- Job: carry 10 A from a spring clip, which grips a relay pin, to a screw terminal.
- Datum: the socket's centre for x and y; z = 0 is the top of the post under the clip.
- Clip: its root, 1.4 x 3.2 mm, is welded on at (3.65, 8.80), with the 3.2 mm side along the 67.5 degree radius.
- Terminal: the screw's axis is at (4.15, 26.1). The supports there are at z 3.2: a wall ending at y 23.0, and two ledges from y 28.0 with a 2.9 mm gap between them.
- The screw pushes down with 100 N when a fitter leans on it.
- A clamp frame, 4.0 mm wide inside, is slipped over the terminal end.
- The housing has a shoulder facing the terminal at y 14.0, with a 4.0 mm slot centred on x 4.15. It also has an end wall at y 29.7.
- Side walls leave x 0.7 to 7.1 free up to y 21.9. Beyond that, the housing's notches for the terminal are 4.0 mm wide, centred on x 4.15.
- 400,000 a year.

One stamping in hard-rolled brass, 1 mm thick and nickel plated, does the job: it conducts well and is stiff enough to act as a beam.

- Width is 3.7 mm, the most that passes the 4.0 mm frame with 0.15 mm a side. Current density is 10/3.7 = 2.7 A/mm² in the strip and 10/3.2 = 3.1 A/mm² in the pad.
- Between the supports the 100 N makes 100 x 3.1 x 1.9/5 = 118 N·mm. Divided by 3.7 x 1²/6, that is 190 MPa.
- A 45 degree crank lifts the strip 3.2 mm from the clip's level to the terminal's. Its inside bend radius is 1.2 mm, gentle enough for hard brass.
- The pad is 3.2 mm wide, turned to the 67.5 degree radius under the clip's root.
- An ear, 1 x 1.5 mm, stands 0.25 mm from the shoulder. It stops the strip sliding inward, so the tip at y 29.6 stays on its ledges.

The model, in build123d:

```python
"""Inner right contact."""

from math import cos, radians, sin
from build123d import *

WIDTH = 38
LENGTH = 65
STRIP_Z = 11.3
BAR_Z = 14.5
PIN_R = 17.45 / 2
INNER = INNER_X, INNER_Y, INNER_ANGLE = 4.15, 26.1, 67.5
EAR = -11.85
BAR_TIP = 3.5
STRIP_T, STRIP_W, STRIP_R, BEND_R, FLARE_L, CRANK_Y, EAR_W, EAR_L = 1, 3.7, 0.45, 1.2, 3, 5.5, 1, 1.5
LEAF_W = 3.2
FORK_R = PIN_R + 0.8


def polar(r, angle):
    return Vector(r * cos(radians(angle)), r * sin(radians(angle)))


def strip_edges(x, y, angle):
    """Corners of a contact's right and left edge, from the fork's pad to the bar's tip, about the socket's centre."""
    half, right_x, left_x = polar(LEAF_W / 2, angle - 90), x + STRIP_W / 2, x - STRIP_W / 2
    start, end = (polar(FORK_R + way * LEAF_W / 2, angle) for way in (-1, 1))
    knee = polar((left_x + half.X) / cos(radians(angle)), angle)
    # The ear stands just clear of the housing's shoulder, and keeps the bar's tip on its ledges
    ear = [Vector(right_x + out, y + EAR + along) for out, along in ((0, 0), (EAR_W, 0), (EAR_W, EAR_L), (0, EAR_L))]
    return ([start + half, end + half, Vector(right_x, (end + half).Y + FLARE_L), *ear, Vector(right_x, y + BAR_TIP)],
            [start - half, knee - half, Vector(left_x, y + BAR_TIP)])


def make_contact(x, y, angle, left=False):
    """Pad for the fork, strip and cranked terminal bar in one stamping"""
    right_edge, left_edge = strip_edges(x, y, angle)
    rise = BAR_Z - STRIP_Z
    with BuildPart() as contact:
        with BuildSketch() as strip:
            Polygon(*right_edge, *reversed(left_edge))
            fillet(strip.vertices().sort_by(Axis.Y)[:-2], STRIP_R)
        extrude(amount=rise + STRIP_T)
        with BuildSketch(Plane.YZ.shift_origin((0, 0, STRIP_T / 2))):
            with BuildLine() as crank:
                Polyline((0, 0), (y - CRANK_Y - rise, 0), (y - CRANK_Y, rise), (LENGTH / 2, rise))
                fillet(crank.vertices().sort_by(Axis.X)[1:3], BEND_R + STRIP_T / 2)
                offset(amount=STRIP_T / 2)
            make_face()
        extrude(amount=WIDTH / 2, mode=Mode.INTERSECT)
        if left:
            mirror(about=Plane.YZ, mode=Mode.REPLACE)
    return contact.part


result = make_contact(*INNER)
```
